- Lifts one corner of a tiny indoor quadcopter; turns clockwise seen from above. Heights in mm from the top of the motor's bell.
- Motor shaft: plain, 0.996 to 1.000 across, standing 4 mm above the bell.
- Guard duct: 32.8 bore from height 1.7 to 3.2, flaring above. Struts below it rise to 0.4 at 16.1 radius.
- Duty: 0.35 N of thrust at 60,000 rpm, for no more than 1.4 mN m.
- The owner presses a new one on by thumb, with 70 N at most, and it must not slip in flight.
- It hits walls and furniture daily.
- 40,000 a year.

Daily knocks need a tough blade and 60,000 rpm a light one. Our moulding shop fills blades of 0.5 to 0.7 mm in PA6, but polycarbonate only from 1 mm, so it is injection moulded in PA6.

Three blades reach 15.5 mm radius, 0.9 mm short of the duct's wall. Their tips lie between heights of about 1.8 and 3.1, within the straight part of the bore. They twist from about 30 degrees at 5.6 mm radius to 16 at the tip, where the pitch is 28 mm. Thickness falls from about 0.7 mm at the root to 0.5 at the tip, with a round nose and a tapered tail. The thrust is an estimate to be tested.

The hub is 4.6 mm across and 4 high. Its bore of 0.91 to 0.97 mm grips only the upper 2 mm of the shaft. Below that a cone, 1.5 mm at the mouth, leads the shaft in and keeps the push within a thumb's reach, provided that the propeller is conditioned in moist air before it is packed. The tightest bore then presses on the shaft with about 45 MPa; over 6.3 mm² and at a friction of 0.2 that takes about 57 N. Dry from the mould, PA6 is stiffer and presses with about 100 MPa, which takes about 126 N, well over the 70 N allowed. The tightest bore stretches by about 10%, so push and grip must be confirmed on first mouldings, once conditioned.

The model, in build123d:

```python
"""Propeller CW."""

import functools
import math
from build123d import *

UP = (Align.CENTER, Align.CENTER, Align.MIN)
SHAFT_D = 1
SHAFT_TOP = 13
CAP_TOP = 9
HUB_D, HUB_H, HUB_ROUND = 4.6, SHAFT_TOP - CAP_TOP, 0.3
HUB_BORE = SHAFT_D - 0.09
HUB_MOUTH = (1.5, 2)
BLADE = [(1.9, -52, 3.3, 12, 0.5, 0.7), (3.7, -55, 3.65, 9, 0.5, 0.65), (5.6, -53, 3.9, 7.5, 0.7, 0.6), (7.9, -43, 3.95, 6.5, 0.95, 0.6),
         (10.2, -30, 3.8, 6, 1.25, 0.6), (12.8, -16.5, 3.35, 6.5, 1.55, 0.6), (15.5, -7.5, 2.95, 7.5, 1.8, 0.5)]
BLADE_EDGES, BLADE_CAMBER, BLADE_CREASE = (0.5, 1), 0.03, 0.06  # over these lengths the section thins to its leading and trailing edge


def polar(r, angle):
    return r * math.cos(math.radians(angle)), r * math.sin(math.radians(angle))


def camber_line(row, short=(0, 0)):
    """Five points from the leading to the trailing edge, which stop short of each by these lengths."""
    r, lead, lead_z, trail, trail_z, _ = row
    a, b = Vector(*polar(r, lead), lead_z), Vector(*polar(r, trail), trail_z)
    chord = (b - a).length
    shares = [(short[0] + k / 4 * (chord - sum(short))) / chord for k in range(5)]
    return [a + (b - a) * t + Vector(0, 0, 4 * t * (1 - t) * BLADE_CAMBER * chord) for t in shares]


def blade():
    """Lofted through sections with a round nose, a smooth underside, a crease along the upper side, and a tapered tail."""
    sections = []
    for row in BLADE:
        (nose, *_, tail), line = camber_line(row), camber_line(row, BLADE_EDGES)
        chord = tail - nose
        half = Vector(0, 0, row[-1] / 2 * chord.length / math.hypot(chord.X, chord.Y))
        upper, under = [p + half for p in line], [p - half for p in line]
        crest, ahead, behind = upper[2] + Vector(0, 0, BLADE_CREASE), (nose - line[0]) * 4 / 3, (tail - line[-1]) * 2
        sections.append(Wire([Edge.make_spline([*upper[:2], crest]), Edge.make_spline([crest, *upper[3:]]), Edge.make_bezier(upper[-1], line[-1] + behind, under[-1]),
                              Edge.make_spline(under[::-1]), Edge.make_bezier(under[0], under[0] + ahead, upper[0] + ahead, upper[0])]))
    return Solid.make_loft(sections)


@functools.cache
def make_propeller_cw():
    with BuildPart() as propeller:
        Cylinder(HUB_D / 2, HUB_H, align=UP)
        fillet(propeller.edges().group_by(Axis.Z)[-1], HUB_ROUND)
        with PolarLocations(0, 3):
            add(blade())
        Cylinder(HUB_BORE / 2, HUB_H, align=UP, mode=Mode.SUBTRACT)
        Cone(HUB_MOUTH[0] / 2, HUB_BORE / 2, HUB_MOUTH[1], align=UP, mode=Mode.SUBTRACT)
    return propeller.part


result = make_propeller_cw()
```
